A gripper's jaws are worked by a nut that pulls and pushes a rod, and must stay put when the motor is off. This is the screw for it. Datum: the front face of its bearing, motor side positive.

- Bearing: 8 mm bore, 7 mm wide; inner ring 12.5 mm across at its face.
- Coupling: starts at 7, with an 8 mm bore to 16.5 and a 3 mm cross pin at 11.5.
- Bronze nut: female thread 29 mm long, from -32 to -3 with the jaws shut and from -51 to -22 wide open. Ahead of the thread its bore is only 6.5 mm.
- Speed: 5 mm/s at 200 rpm.
- Loads: 400 N either way; motor torque up to 0.6 N m.
- Dry, greased space in a sea-going unit. 100 a year.

5 mm/s at 200 rpm fixes the lead at 1.5 mm. On an 8 mm screw that is a slope of 0.066, well below the friction of steel in bronze, so the load can't turn it back. At 400 N, with friction, it takes about 0.35 N m.

The thread runs from -31 to -5 mm. With the jaws shut, the tip stops 1 mm short of the nut's narrow bore. Wide open, about 8 mm of thread is still engaged, over five turns, loaded with less than 5 MPa.

A collar, 11.5 mm across and 2 mm thick, bears on the inner ring only and takes the push. The pull goes through the cross pin and coupling to the ring's other side: 400 N over two pin sections is 28 MPa. Ahead of the collar a 6 mm relief lets the thread run out and carries 14 MPa. I turn it from 316 bar in one piece; the pin's hole is reamed in a jig.

The model, in CadQuery:

```python
"""Lead screw, along Z toward the motor. The brief's datum, the front face of the bearing, is at z = 87."""

import cadquery as cq

LEAD_D = 8
LEAD_Y = 56
BEARING_Y = 87
CROSS_PIN_Y = 98.5

collar = BEARING_Y - 2
end = CROSS_PIN_Y + 4

screw = (
    cq.Workplane("XZ")
    .polyline([
        (0, LEAD_Y),
        (LEAD_D / 2 - 1, LEAD_Y),
        (LEAD_D / 2, LEAD_Y + 1),
        (LEAD_D / 2, collar - 3),
        (6 / 2, collar - 3),
        (6 / 2, collar),
        (11.5 / 2, collar),
        (11.5 / 2, BEARING_Y),
        (8 / 2, BEARING_Y),
        (8 / 2, end - 0.5),
        (8 / 2 - 0.5, end),
        (0, end),
    ])
    .close()
    .revolve(360, (0, 0), (0, 1))
)

cross_pin = cq.Workplane("XZ", origin=(0, 0, CROSS_PIN_Y)).circle(3 / 2).extrude(8, both=True)

result = screw.cut(cross_pin)
```
